An encoder at the rear of a servomotor sits under a cast cap, and the joint between cap and base must keep out dust, splashed water and oil mist. Design the seal for that joint.

- Both faces are 61.2 mm square, with corners cut to a 73 mm circle and rounded to R3.
- The cap's wall is 2 mm thick there and the base's rim 2.6 mm. Round each screw both have a boss of 4.9 mm radius.
- Four M3 screws on the diagonals, 29.5 mm from the centre, each pass through a metal land of 5.4 mm diameter. The lands stop the faces 0.8 mm apart.
- In the middle of one side a rubber cable bush fills a notch in the cap, 23 mm wide and 15 mm deep from the joint, and bears on the seal.
- 0 to 40 °C outside, up to 70 K warmer inside.
- 5,000 a year.

The lands fix the gap at 0.8 mm, so the sheet's thickness alone decides the squeeze. With 1 mm it is a fifth between the metal faces, whatever the screws' torque. A flat shape can be cut from sheet on a steel-rule die, with no mould.

NBR stands the oil mist but not the heat: 40 °C and 70 K make 110 °C, and ordinary NBR lasts only to about 100 °C. Above that it takes a set, and the lands keep the screws from taking it up. So the seal is cut from FKM sheet, also 1 mm thick, which stands both. It costs several times as much as NBR, but a seal needs little of it.

The outline follows the cap. Between the corners the strip is 3.2 mm wide, more than the cap's 2 mm wall and the base's 2.6 mm rim, so it still covers both if it lies a little off. It runs unbroken past the notch and gives the cable bush a face to seal on. A bush that only fills the notch would hardly squeeze it there: the bush is soft too, and 0.2 mm shared by 16 mm of rubber is little over 1%. So the bush's designer is asked to make it 1 mm longer toward the seal; 1.2 mm shared by 17 mm is then about 7%, enough against splashes. The bush sits in the same heat, so it is asked for in FKM too: in NBR it would take a set, and this squeeze would be lost.

At the corners it widens to the bosses. The holes are 6 mm, which clears the 5.4 mm lands by 0.3 mm all round, so no rubber gets between metal faces. The narrowest web, on the inner side of a hole, is 1.9 mm.

The model, in CadQuery:

```python
"""Cap gasket."""

import math
import cadquery as cq

GASKET_T = 1  # FKM sheet
GASKET_W = 3.2
GASKET_HOLE = 6
CAP_HALF = 30.6
CAP_CORNERS = 73
CAP_SCREW_R = 29.5
CAP_BOSS_R = 4.9


def polar(radius, angle):
    return radius * math.cos(math.radians(angle)), radius * math.sin(math.radians(angle))


CAP_SCREWS = [polar(CAP_SCREW_R, 45 + 90 * k) for k in range(4)]


def cap_outline(height):
    return (
        cq.Workplane("XY")
        .rect(2 * CAP_HALF, 2 * CAP_HALF)
        .extrude(height)
        .intersect(cq.Workplane("XY").circle(CAP_CORNERS / 2).extrude(height))
        .edges("|Z")
        .fillet(3)
    )


def cap_room(height, wall):
    """The room between the four screw bosses."""
    half = CAP_HALF - wall
    inner = CAP_SCREWS[0][0] - CAP_BOSS_R
    return (
        cq.Workplane("XY")
        .rect(2 * half, 2 * inner)
        .extrude(height)
        .union(cq.Workplane("XY").rect(2 * inner, 2 * half).extrude(height))
        .edges("|Z exc (<X or >X or <Y or >Y)")
        .fillet(CAP_BOSS_R)
        .edges("|Z and (<X or >X or <Y or >Y)")
        .fillet(1.8)
    )


gasket = (
    cap_outline(GASKET_T)
    .cut(cap_room(GASKET_T, GASKET_W))
    .pushPoints(CAP_SCREWS)
    .circle(GASKET_HOLE / 2)
    .cutBlind(GASKET_T)
)

result = gasket
```
